Two levers of a laboratory spring clamp swing on this piece, and two torsion springs are threaded on it between them. Measured from the clamp's middle plane, the outer lever's sides end at ±25 mm and the inner lever's at ±21.7 mm; all four sides are 3 mm thick with 10.2 mm holes. The springs' bore is 11.8 mm and shrinks to about 11.7 mm at full squeeze. An M5 × 8 screw with a 12 mm head closes each end, and tightening it must not pinch the levers. The levers load the piece with about 240 N, half at each side, and it is wiped with water and ethanol. The clamps need 4,500 a year.

Strength does not set the size here. Each side carries 120 N over 3.3 mm between the levers' walls, which on a 10 mm pin with a 5 mm hole is only about 4 MPa. The lever holes and the springs set it: at 10 mm the pin turns freely in the 10.2 mm holes and guides the coils, yet they still clear it by about 1.7 mm when fully wound.

The pin is 50.4 mm long, 0.4 mm more than the outer lever's width. The screw heads therefore tighten against the pin's ends and leave the levers free.

Each end is tapped M5 for 10 mm, with the drill running on to 12.5 mm, so the 8 mm screw never bottoms. A 0.6 mm chamfer leads the pin through levers and springs. I turn it from 10 mm bar in 303 stainless, which cuts and taps easily and stands the wiping.

CAD program (build123d, mm):

```python
"""Pivot pin."""

from build123d import *

HALF_W = 25
PIN_D = 10
PIN_L = 2 * HALF_W + 0.4
PIN_LEAD = 0.6
SCREW_D = 5
SCREW_CORE, PIN_TAP_L, PIN_DRILL_L = 4.2, 10, 12.5


def outline(points, plane=Plane.XZ):
    """A closed sketch through the corners; a third number rounds a corner."""
    with BuildSketch() as sketch:
        with BuildLine():
            Polyline([p[:2] for p in points], close=True)
        make_face()
        for a, b, radius in (p for p in points if len(p) == 3):
            fillet(sketch.vertices().sort_by_distance((a, b, 0))[0], radius)
    return plane * sketch.sketch


def flipped(points):
    """The same corners on the other side of the first axis, in the opposite order."""
    return [(a, -b, *rest) for a, b, *rest in reversed(points)]


PIN = [(PIN_D / 2 - PIN_LEAD, -PIN_L / 2), (PIN_D / 2, PIN_LEAD - PIN_L / 2)]
PIN += flipped(PIN)

with BuildPart() as pin:
    revolve(outline([(0, -PIN_L / 2), *PIN, (0, PIN_L / 2)]), Axis.Z)
    with Locations(Plane.XY.offset(PIN_L / 2), Plane.YX.offset(PIN_L / 2)):
        Hole(SCREW_D / 2, PIN_TAP_L)
        Hole(SCREW_CORE / 2, PIN_DRILL_L)

result = pin.part
```
